A heated acid tank needs a floor, welded inside a round wall of 312 mm inside diameter. Four rubber pads of 36 mm diameter stand on it on a 92 mm circle and bring down 230 N from the full liner. An insulating mat of 250 mm diameter covers the middle, and the wall's lining starts at 141 mm radius, 9 mm above the floor. Leaked acid must run out here, and a nitrogen fault flow of 200 l/min must escape with less than 10 mbar of pressure. The yearly need is 60.

I make it a flat disc of 304, laser cut, so one operation gives outline and holes. At 311.6 mm it slips into the wall with 0.2 mm a side for the weld.

The pads push near the middle. For a disc merely resting on its edge, 230 N on a 92 mm circle gives a moment of about 35 N·mm per mm, so 3 mm of steel sees 6 × 35 / 9 = 23 MPa. That is low, and the welded edge helps.

Four 8 mm holes have 201 mm² of area. At 200 l/min the gas leaves at 17 m/s, which takes about 4 mbar with the jet's contraction. They sit on a 270 mm circle, between 131 and 139 mm radius. That keeps them 6 mm outside the mat and just inside the lining, so neither covers them.

The model, in CadQuery:

```python
"""Jacket floor. The holes drain a leak well under the base heater, and vent the nitrogen that the bench feeds through the port"""

import cadquery as cq

JACKET_D = 316
WALL = 2
FLOOR_T = 3
SLIP = 0.4
FLOOR_D = JACKET_D - 2 * WALL - SLIP
DRAINS, DRAIN_D, DRAIN_CIRCLE = 4, 8, 270

result = (
    cq.Workplane("XY")
    .circle(FLOOR_D / 2)
    .extrude(FLOOR_T)
    .faces(">Z")
    .workplane(origin=(0, 0, FLOOR_T))
    .polarArray(DRAIN_CIRCLE / 2, 45, 360, DRAINS)
    .hole(DRAIN_D)
)
```
